Two small nylon cranks, one at each side of a toy's gearbox, drive the legs and must stay in step. This shaft joins them. Distances are from its middle.

- Each crank has a hub of 6.4 mm outside, with a blind socket from 4.9 to 9.3 mm. The sockets will be moulded to the section chosen here, but 0.09 mm smaller across it, so that they grip the shaft.
- Both crank pins must point the same way. An assembler must not be able to fit them otherwise.
- A gear with a round bore of 3.56 mm rides on the shaft from 3.9 to 4.8 mm on one side, and turns on it when a clutch slips.
- A spring of 4.2 mm bore surrounds the shaft between gear and far crank, and pushes the cranks apart with 6.2 N. They must not creep off.
- Torque between the cranks: up to 65 mN m, when a child forces the left leg against the right one (50 N at a throw of 1.3 mm).
- 100,000 a year, pushed together by hand tools.

The torque has to pass into nylon, so a round shaft with a knurl could work loose. Drawn hexagon bar, 3 mm across flats, comes with its driving faces. Over its corners it is 3.46 mm, which suits the gear's 3.56 mm bore and clears the spring.

A hexagon fits in six positions, though. One corner is therefore milled down to 1.25 mm from the axis along the whole length, and each crank then goes on in one way only.

The bar is cut to 18.6 mm, the distance between the sockets' floors. Both ends are chamfered, so they find the sockets. At 7 mm from the middle a groove, 0.5 mm wide and 2.8 mm in diameter, is turned at each end. The nylon settles into it and holds against the spring.

Free-cutting steel suits these quick cuts. At the grooves 65 mN m gives about 15 MPa, which is little for it.

The model, in build123d:

```python
"""Crank shaft. Drives and clocks the cranks; their nylon settles in the ring grooves and holds them against the spring."""

import math
from build123d import *

SHAFT_AF = 3
SHAFT_HALF = 9.3
SHAFT_FLAT = 1.25
SHAFT_LEAD = 0.3
SHAFT_GROOVE_X = 7
SHAFT_GROOVE = (2.8, 0.5)
CUT = Mode.SUBTRACT


def side_plane(x):
    """The plane across the body at x, in which a sketch has y and z as its coordinates."""
    return Plane.YZ.offset(x)


def shaft_section(plane, less=0.0):
    """A hexagon with one corner cut away, so that a crank goes on in one position only."""
    with BuildSketch(plane) as section:
        RegularPolygon((SHAFT_AF - less) / 2, 6, major_radius=False)
        split(bisect_by=Plane.YZ.offset(SHAFT_FLAT - less / 2), keep=Keep.BOTTOM)
    return section.sketch


corner, (groove_d, groove_w) = SHAFT_AF / 2 / math.cos(math.radians(30)), SHAFT_GROOVE
with BuildPart() as shaft:
    extrude(shaft_section(side_plane(0)), amount=SHAFT_HALF, both=True)
    with BuildSketch():
        lead = corner + 0.5 - SHAFT_AF / 2 + SHAFT_LEAD
        Polygon((SHAFT_HALF, corner + 0.5 - lead), (SHAFT_HALF, corner + 0.5), (SHAFT_HALF - lead, corner + 0.5), align=None)
        with Locations((SHAFT_GROOVE_X, groove_d / 2)):
            Rectangle(groove_w, 1, align=Align.MIN)
        mirror(about=Plane.YZ)
    revolve(axis=Axis.X, mode=CUT)

result = shaft.part
```
